An ocean glider's satellite antenna sits behind the head of its tail fin, held off by a short tube. Datum: the fin head's aft face; distances in mm.

- Fin head: 26 across, with a socket 18.2 across and 25.5 deep. A 4 mm pin, the rudder's upper pivot, rises into the socket from below, 8 ahead of the datum, and ends 4.5 below the tube's axis.
- Antenna: its front flange, 20.6 across, rests against the tube's end, 103 aft of the datum.
- A sleeve pulls the antenna against the tube. It has an M22x1 internal thread, and its front edge is 89 aft.
- A 3 mm coaxial cable passes through.
- It must not disturb the radio signal.
- Flooded, down to 1,000 m; water drag below 1 N.
- 30 a year.

A plastic tube leaves the radio signal alone and cannot corrode. Acetal takes up little water, so fits and thread hold their size. Pressure is equal inside and out, and drag is under 1 N. At 1 m/s the rudder, 0.015 m² in area, pushes the pin sideways with 8 N at most, which presses on the acetal with about 2 MPa; it bears over 50 MPa. So strength decides nothing here.

The tube is turned, and its 8 mm bore is drilled from both ends because it is 128 mm deep. The bore lets the 3 mm cable through with room to pull it. The body is 26 mm across, flush with the fin's head. In front, an 18 mm spigot enters the socket for 25 mm. A reamed 4 mm hole in its underside takes the pin, which ends 0.5 mm short of the bore and so cannot touch the cable.

At the back an M22x1 thread takes the sleeve. A groove 20.4 mm across ends the thread cleanly, and the shoulder stays 0.5 mm clear of the sleeve, so the sleeve tightens on the antenna's flange and not on the tube.

The part in FreeCAD (millimetres):

```python
"""Antenna tube. z points forward and y up, so PORT is upward here; the fin head's aft face is at z = 147."""

import FreeCAD as App
import Part
from FreeCAD import Vector

PORT = Vector(0, 1, 0)
RUDDER_X = 155
HEAD_D = 26
HEAD_X = 147
HEAD_BORE = 18
HEAD_SOCKET = 25
SLEEVE_END = 58
SLEEVE_THREAD = 22
WHIP_FLANGE_X = 40


def section(outside, inside):
    """Half section of a round piece, from rows of (diameter, z) that both rise in z."""
    corners = [Vector(d / 2, 0, z) for d, z in [*outside, *inside[::-1]]]
    return Part.Face(Part.makePolygon(corners + corners[:1]))


WHIP_END = WHIP_FLANGE_X + 4
MAST_ROWS = ([(SLEEVE_THREAD - 1.4, WHIP_END), (SLEEVE_THREAD, WHIP_END + 0.7), (SLEEVE_THREAD, SLEEVE_END - 2), (20.4, SLEEVE_END - 2), (20.4, SLEEVE_END + 0.5), (HEAD_D, SLEEVE_END + 0.5),
              (HEAD_D, HEAD_X), (HEAD_BORE, HEAD_X), (HEAD_BORE, HEAD_X + HEAD_SOCKET - 1), (HEAD_BORE - 2, HEAD_X + HEAD_SOCKET)], [(8, WHIP_END), (8, HEAD_X + HEAD_SOCKET)])
MAST_HOLE = Part.makeCylinder(4 / 2, 9 + 1, Vector(0, -HEAD_BORE / 2 - 1, RUDDER_X), PORT)

tube = section(*MAST_ROWS).revolve(Vector(0, 0, 0), Vector(0, 0, 1), 360)
tube = tube.cut(MAST_HOLE)  # pinned by the rudder's pivot

result = tube
Part.show(result)
```
